Locking pliers are set to the work by a screw in the tail of the fixed handle. Please design that screw.

Measure forward from the rear face of its threaded barrel, which is M10 x 1.5 and 10 mm long. The screw's front end pushes on the round tail of a link, 4 mm thick and 5.5 mm in radius. The contact lies 1.7 mm off the screw's axis. It stands at 51 mm with the jaws shut, 52.5 mm with one more turn in, and 22.5 mm at the widest setting. Keep the full 10 mm of thread engaged throughout.

The link pushes back with 8.5 kN. The user turns the screw with finger and thumb, often with oily hands, while the tool is unloaded. Nothing on the tool may be thicker than 20 mm. We need 200,000 a year, at low cost.

A round link on a flat tip is a harsh contact: 8.5 kN on a 4 mm line at 5.5 mm radius comes to about 3.7 GPa. The tip therefore needs a hard case, and the screw is 16MnCr5, cold headed, rolled and case-hardened at the tip.

The tip is flat and 8 mm in diameter, so the off-centre contact still falls well inside it. Direct load and bending there add up to about 450 MPa.

The shank is 54 mm long, which leaves 1.5 mm under the head at the innermost setting. The thread runs from 6 to 52.5 mm behind the tip. At the widest setting the barrel covers 12.5 to 22.5 mm, so all 10 mm stays engaged. Behind the thread an 8.9 mm neck, the blank's size before rolling, runs to the head.

The head is 16 mm across and 7.5 mm long, with a diamond knurl for oily fingers.

The part in FreeCAD (millimetres):

```python
"""Adjusting screw. The head's rim has a rolled diamond knurl.

Drawn from the tip, at z = 0, with +Z running back to the head; the brief measures forward from the barrel's rear face.
"""

import FreeCAD as App
import Part
from FreeCAD import Vector

THREAD = 10
PITCH = 1.5
SHANK_L, HEAD_D, HEAD_L, HEAD_R = 54, 16, 7.5, 0.8
NECK_D, NECK_R = 8.9, 0.5  # the shank before its thread is rolled: class 6g once it is plated
TIP_D, TIP_L, TIP_R, THREAD_FROM = 8, 3, 0.5, 6


def circles(shape, diameter, z):
    """The circular edges of this diameter at height z."""
    return [
        e for e in shape.Edges
        if isinstance(e.Curve, Part.Circle)
        and abs(e.Curve.Radius - diameter / 2) < 1e-5
        and abs(e.Curve.Center.z - z) < 1e-5
    ]


top = SHANK_L + HEAD_L
profile = [
    (0, 0), (TIP_D / 2, 0), (TIP_D / 2, TIP_L), (THREAD / 2, THREAD_FROM),
    (THREAD / 2, SHANK_L - PITCH), (NECK_D / 2, SHANK_L - PITCH), (NECK_D / 2, SHANK_L),
    (HEAD_D / 2, SHANK_L), (HEAD_D / 2, top), (0, top), (0, 0),
]
wire = Part.makePolygon([Vector(r, 0, z) for r, z in profile])
screw = Part.Face(wire).revolve(Vector(0, 0, 0), Vector(0, 0, 1), 360)

screw = screw.makeFillet(NECK_R, circles(screw, NECK_D, SHANK_L))
screw = screw.makeFillet(HEAD_R, circles(screw, HEAD_D, SHANK_L) + circles(screw, HEAD_D, top))
screw = screw.makeFillet(TIP_R, circles(screw, TIP_D, 0))

result = screw
Part.show(result)
```
